Bottom skin of a drone's box frame, 100 a year, used outdoors and wet. Datum: its centre, x forward, y left, mm.

Above it: 20 wide rails at y ±97, x ±278, with M4 bolts at x ±100 and ±244; 40 wide beams at x ±298 out to y ±140, with M5 at (±311, ±130) and (±285, ±110); board standoffs, M3, at (±68, ±56.5).

From below: four controllers at (±185, ±40), bodies 36 wide, 42 inboard and 28 outboard, plugs 14 further; flanges 96 x 56, with M3 screws at ±40, ±23.5 from each centre. Cargo lid on M4 at (101, ±66) and (-89, ±66).

Passing through: lead collars 47.4 x 15.4 at (±166, -78.5); board plugs between x 89 and 118, |y| under 50; 11 mm grommets at (268, ±24); a tail screw and its key at (-250, 0); cable ties round 10 mm at (±252, ±50).

Lift pulls it along x with up to 4.2 kN.

The deck is a flat skin with many openings, so I cut it by laser from 2 mm 5052-H32 and anodise it. It is 636 mm long, 280 mm wide over the beams and 214 mm between them, which just covers the rails.

Each controller gets an 86 x 37 mm window: 0.5 mm of play beside its body, and room for its plugs at the outer end. The flange then closes the window and spreads its heat into the deck. The board's plugs leave by a 56 x 108 mm window with 12 mm corners, to keep the stress down.

The weakest section crosses that window at the rail bolts and cargo nuts. About 172 mm² remains, so 4.2 kN gives 24 MPa. Nuts for the lid and controllers lie inside a closed frame where no spanner reaches. Their holes are therefore sized for clinch nuts, 5.4 mm for M4 and 4.2 mm for M3.

Sharp cut edges would chafe the cable ties and the leads, so I break them by 0.3 mm on both faces before anodising, except at the 4.2 and 5.4 mm holes, which need their full edge to grip the clinched parts.

The model, in build123d:

```python
"""Lower deck."""

from build123d import *

CLEAR = {3: 3.4, 4: 4.5, 5: 5.5, 6: 6.6}  # clearance holes
CLINCH = {3: (4.2, 6.3, 1.5), 4: (5.4, 7.9, 2)}  # hole, body, height
SHEET = 2
EDGE_BREAK = 0.3  # the chamfer on the deck's cut edges
BOX_H = 40
RAIL_W = 20
RAIL_Y = 97
SIDE_Y = RAIL_Y + RAIL_W / 2
BEAM_X, BEAM_END = 298, 140
RAIL_END, BEAM_OUT = BEAM_X - BOX_H / 2, BEAM_X + BOX_H / 2
DECK_BOLT_X = (-244, -100, 100, 244)
KNUCKLE_BOLTS = ((13, -10), (-13, -30))  # from the middle of the beam's end
BEAM_PORT_D = 11
PLUG_WINDOW = (104, 56, 108)  # middle, length, width; it reaches the board's front plugs, and the cargo lid closes it
RISER_HOLE = (268, 24)
ESC_AT = (185, 40)
ESC_SCREWS = (40, 23.5)
ESC_WINDOW = (86, 37)
TIE_X = 252
TIE_Y = 50
TIE_SPAN = 10
TIE_HOLE_D = 4.5
BLOCK_X = 166
BLOCK_SLOT = (-78.5, 48, 16)
POST_X = -250
CARGO_X = (-122, 134)
CARGO_HANGERS = (95, 66)
BOARD_HOLES = (68, 56.5)
SIGNS = (1, -1)


def four(x, y):
    return [(sx * x, sy * y) for sx in SIGNS for sy in SIGNS]


def outline(points, radius=0):
    """A polygon with rounded corners; a point may carry a radius of its own as a third number."""
    with BuildSketch(mode=Mode.PRIVATE) as shape:
        with BuildLine():
            Polyline([p[:2] for p in points], close=True)
        make_face()
        for p in points:
            if r := p[2] if len(p) > 2 else radius:
                fillet(shape.vertices().sort_by_distance((*p[:2], 0))[0], r)
    face = shape.sketch.face()
    return face if face.normal_at().Z > 0 else -face


CORNERS = ((1, 1), (-1, 1), (-1, -1), (1, -1))  # front left, rear left, rear right, front right
DECK_BOLTS = [(x, sy * RAIL_Y) for x in DECK_BOLT_X for sy in SIGNS]
CORNER_BOLTS = [(sx * (BEAM_X + dx), sy * (BEAM_END + dy)) for sx, sy in CORNERS for dx, dy in KNUCKLE_BOLTS]
CARGO_MIDDLE = sum(CARGO_X) / 2
HANGERS = [(CARGO_MIDDLE + x, y) for x, y in four(*CARGO_HANGERS)]
ESC_SPOTS = [(sx * ESC_AT[0] + x, sy * ESC_AT[1] + y) for sx, sy in CORNERS for x, y in four(*ESC_SCREWS)]
RISERS = [(RISER_HOLE[0], s * RISER_HOLE[1]) for s in SIGNS]


def deck_outline():
    quarter = [(BEAM_OUT, BEAM_END, 3), (RAIL_END, BEAM_END, 3), (RAIL_END, SIDE_Y, 2)]
    half = quarter + [(-x, y, r) for x, y, r in reversed(quarter)]
    return outline(half + [(x, -y, r) for x, y, r in reversed(half)])


def punch(spots, d):
    with Locations(*spots):
        Circle(d / 2, mode=Mode.SUBTRACT)


def window(middle, length, width):
    with Locations((middle, 0)):
        RectangleRounded(length, width, 12, mode=Mode.SUBTRACT)


with BuildPart() as deck:
    with BuildSketch():
        add(deck_outline())
        window(*PLUG_WINDOW)
        with Locations(*four(*ESC_AT)):
            RectangleRounded(*ESC_WINDOW, 3, mode=Mode.SUBTRACT)
        with Locations(*[(s * BLOCK_X, BLOCK_SLOT[0]) for s in SIGNS]):
            RectangleRounded(*BLOCK_SLOT[1:], 1, mode=Mode.SUBTRACT)
        punch(RISERS + [(POST_X, 0)], BEAM_PORT_D)  # the rear hole lets the tail post's screw through, and drains the frame
        punch(DECK_BOLTS, CLEAR[4])
        punch(CORNER_BOLTS, CLEAR[5])
        punch([(x, y + s * (TIE_SPAN + 1) / 2) for x, y in four(TIE_X, TIE_Y) for s in SIGNS], TIE_HOLE_D)
    extrude(amount=SHEET)
    rims = deck.edges().group_by(Axis.Z)
    chamfer(rims[0] + rims[-1], EDGE_BREAK)
    for spots, d in ((HANGERS, 4), (four(*BOARD_HOLES) + ESC_SPOTS, 3)):  # the clinch holes follow the chamfer, and so keep their full edge
        with Locations(*spots):
            Hole(CLINCH[d][0] / 2)

result = deck.part
```
